The rear edge of a simulator's moving deck needs a crossbar that ties the two side members together and holds up the tail of a dummy racing car.

Measured from the bar's middle:

- The side members are 40 mm wide and 80 mm high. Their centre lines lie at ±880 mm, and they meet the bar at right angles in a flush corner.
- A 3 mm tread plate lies on top, flush with the outer face.
- Upright sleeves of 20 mm outside diameter, for M10 bolts, pass through it on its centre line at ±50 and ±620 mm.
- The car's tail puts 1 kN on the inner pair. A person of 90 kg may also stand at the middle.
- Indoors; one per machine, 12 machines a year.

With side members 40 × 80, the same 40 × 80 × 2 tube in S235 gives corners that close on a plain 45° mitre, with no open ends to cap. The bar is sawn to 1760 mm on its centre line, 1800 mm on the outer face.

Both loads together near the middle give 1.9 × 1.76 / 4 = 0.84 kN·m. The weakest section is at the inner sleeve holes, where top and bottom walls lose 20.2 mm of their width. There the tube alone sees about 130 MPa, against 235 MPa yield.

The four holes go through both walls at 20.2 mm, 0.2 mm over the sleeves, so that these slide in and can be welded. Without sleeves, tightening an M10 bolt would pull the 2 mm walls together.

The model, in build123d:

```python
"""Rear beam. It lies along x from the middle of one mitre, so the bar's middle is at x = 880; z = 0 is at half its height, and the outer face is at y = 20."""

import math
from build123d import *

BEAM = (40, 80, 2)
DECK_REAR, DECK_KINK, DECK_FRONT, DECK_HALF, DECK_TAPER = -1330, 350, 1320, 900, 30
DECK_NOSE_HALF = DECK_HALF - (DECK_FRONT - DECK_KINK) * math.tan(math.radians(DECK_TAPER))
FLOOR_BOLT_Y = 620
RAIL_Y = 50
SLEEVE = (20, 4)
SLEEVE_PLAY = 0.2
DOWN = (Align.CENTER, Align.CENTER, Align.MAX)


def tan(degrees):
    return math.tan(math.radians(degrees))


def holes(places, d, depth=None):
    """Holes down from each place, or right through."""
    with Locations(*places):
        if depth:
            Cylinder(d / 2, depth, align=DOWN, mode=Mode.SUBTRACT)
        else:
            Cylinder(d / 2, 400, mode=Mode.SUBTRACT)


def deck_outline(inset=0):
    """Corners of the side at +y, from the rear."""
    return [(DECK_REAR + inset, DECK_HALF - inset), (DECK_KINK - inset * tan(DECK_TAPER / 2), DECK_HALF - inset), (DECK_FRONT - inset, DECK_NOSE_HALF - inset * tan(45 - DECK_TAPER / 2))]


RIM = deck_outline(BEAM[0] / 2)  # middle line of the edge beams
SLEEVE_WAY = SLEEVE[0] + SLEEVE_PLAY


def both_sides(length, *drilled):
    return [(length / 2 + side * y, d) for y, d in drilled for side in (-1, 1)]


section = BEAM
length = 2 * RIM[0][1]
start = -45
end = 45
drilled = both_sides(2 * RIM[0][1], (RAIL_Y, SLEEVE_WAY), (FLOOR_BOLT_Y, SLEEVE_WAY))
upright = False

w, h, wall = section
with BuildPart() as part:
    with BuildSketch(Plane.YZ.offset(-100)):
        RectangleRounded(w, h, 1.5 * wall)
        RectangleRounded(w - 2 * wall, h - 2 * wall, 0.5 * wall, mode=Mode.SUBTRACT)
    extrude(amount=length + 200)
    for x, angle, keep in ((0, start, Keep.TOP), (length, end, Keep.BOTTOM)):
        split(bisect_by=Plane((x, 0, 0), z_dir=(1, 0, -tan(angle)) if upright else (1, -tan(angle), 0)), keep=keep)
    for x, d in drilled:
        holes([(x, 0, 0)], d)

result = part.part
```
